Please design the long horizontal member of a machine cabinet's frame. Two lie at the front and two at the rear, so we need 160 a year.

Take the member's middle as datum. It fits between two 40 mm square uprights 1340 mm apart, flush with them front and back. At each end two M8 screws arrive through the upright, 20 mm above and below the middle. Three cross beams butt against the inner face at -420, 0 and 420 mm; each has two M8 threads, 24 mm deep, also at ±20 mm in height. An 80 mm wide mullion butts against the top or bottom at the middle, with two such threads at ±20 mm along the member.

Panels and covers attach anywhere along it with nuts for an 8 mm slot. The upper members carry 1250 N, spread evenly, on the uprights and mullion. The mullion stands on the middle of the lower member, and the machine's feet are only at the corners. Use M8 x 45 screws throughout.

Slots along every face and threads in both ends point to a standard 40 x 80 mm slotted profile in 6063-T6, sawn to 1340 mm. It stands 80 mm high, so its two cores lie at ±20 mm and take the end screws directly, tapped M8 and 24 mm deep.

The mullion rests on the lower member, which spans 1340 mm freely and gives. Without the mullion's help, the upper member would take 0.93 x 1340² / 8 = 209 N m. Were the mullion rigid, it would pass down 5/8 of the load, 781 N, and the lower member would take 781 x 1340 / 4 = 262 N m. Even if only the outer skins worked, less the counterbores, that makes some 60 MPa, about a third of the alloy's yield strength of 170 MPa.

The cross beams' screws sit in counterbores 14.5 mm deep in the outer face, which leaves 25.5 mm of profile under the head. The mullion's screws must cross 80 mm, so their counterbores go 54.5 mm deep and leave the same 25.5 mm. An M8 x 45 then enters every thread by 19.5 mm. Turned over, the same rail serves above or below the mullion.

The model, in FreeCAD:

```python
"""Long rail, drawn on end: its length runs along z about the middle, and its height along y.

The outer face looks along +x, and the mullion butts against the face at -y.
"""

import FreeCAD as App
import Part
from FreeCAD import Vector

UP = Vector(0, 0, 1)
RIGHT = Vector(1, 0, 0)
BACK = Vector(0, 1, 0)
CORE = {3: 2.5, 4: 3.3, 5: 4.2, 6: 5, 8: 6.8, 10: 8.5}
CLEAR = {3: 3.4, 4: 4.5, 5: 5.5, 6: 6.6, 8: 9, 10: 11}
SINK = {3: 6.5, 4: 8, 5: 9.5, 6: 11, 8: 14, 10: 18}
WIDTH = 1500
CELL = 40  # profile series 40, slot 8
SLOT = 8.2
LIP = 4.5
SLOT_WIDE = 20
SLOT_DEEP = 12.2
SLOT_FLOOR = 11.6
SKIN = 2.2
BOLT_SINK, END_THREAD = 14.5, 24
LONG = WIDTH - 4 * CELL
BEAMS_X = (-420, 0, 420)


def pm(a, about=0):
    return about - a, about + a


def grid(*axes):
    """All points that the values along each axis give."""
    points = [()]
    for a in axes:
        values = a if isinstance(a, (tuple, list)) else (a,)
        points = [p + (v,) for p in points for v in values]
    return [Vector(*p) for p in points]


def polygon(points):
    corners = [Vector(x, y, 0) for x, y in points]
    return Part.Face(Part.makePolygon(corners + corners[:1]))


def drill(shape, mouths, out, d, depth):
    """Holes from a face that looks along out."""
    return shape.cut([Part.makeCylinder(d / 2, depth, p, out * -1) for p in mouths])


def counterbore(shape, mouths, out, m, depth, sink):
    shape = drill(shape, mouths, out, CLEAR[m], depth)
    return drill(shape, mouths, out, SINK[m], sink)


def slot_outline():
    """A slot 8 in a face on y = 0 that looks along +y."""
    half = [(SLOT / 2, 1), (SLOT / 2, -LIP), (SLOT_WIDE / 2, -LIP), (SLOT_WIDE / 2, -8), (SLOT_FLOOR / 2, -SLOT_DEEP)]
    return [(-x, y) for x, y in half] + half[::-1]


def square_section(cells):
    """40 wide along x and one or two cells high."""
    a, b, void = CELL / 2, cells * CELL / 2, 5.6
    outline = polygon([
        (a, 1 - b), (a, b - 1), (a - 1, b), (1 - a, b),
        (-a, b - 1), (-a, 1 - b), (1 - a, -b), (a - 1, -b),
    ])
    cuts = []
    places = [(s * a, y, -90 * s) for s in (-1, 1) for y in cores(cells)] + [(0, b, 0), (0, -b, 180)]
    for x, y, angle in places:
        slot = polygon(slot_outline())
        slot.Placement = App.Placement(Vector(x, y, 0), App.Rotation(UP, angle))
        cuts.append(slot)
    for p in grid(pm(a - SKIN - void / 2), pm(b - SKIN - void / 2)):
        (x1, x2), (y1, y2) = pm(void / 2, p.x), pm(void / 2, p.y)
        cuts.append(polygon([(x1, y1), (x2, y1), (x2, y2), (x1, y2)]))
    for p in grid(0, cores(cells)):
        cuts.append(Part.Face(Part.Wire(Part.makeCircle(CORE[8] / 2, p))))
    if cells == 2:
        side = [(5.8, -12.2), (10.2, -7.8), (a - SKIN, -7.8), (a - SKIN, 7.8), (10.2, 7.8), (5.8, 12.2)]
        cuts.append(polygon(side + [(-x, -y) for x, y in side]))
    return outline.cut(cuts).Faces[0]


def cores(cells):
    return pm(CELL / 2) if cells == 2 else (0,)


def tapped_profile(cells, length):
    section = square_section(cells).translated(UP * (-length / 2))
    profile = section.extrude(UP * length)
    for s in (-1, 1):
        profile = drill(profile, grid(0, cores(cells), s * length / 2), UP * s, 8, END_THREAD)
    return profile


rail = tapped_profile(2, LONG)
rail = counterbore(rail, grid(CELL / 2, cores(2), BEAMS_X), RIGHT, 8, CELL, BOLT_SINK)
rail = counterbore(rail, grid(0, CELL, cores(2)), BACK, 8, 2 * CELL, CELL + BOLT_SINK)

result = rail.removeSplitter()
Part.show(result)
```
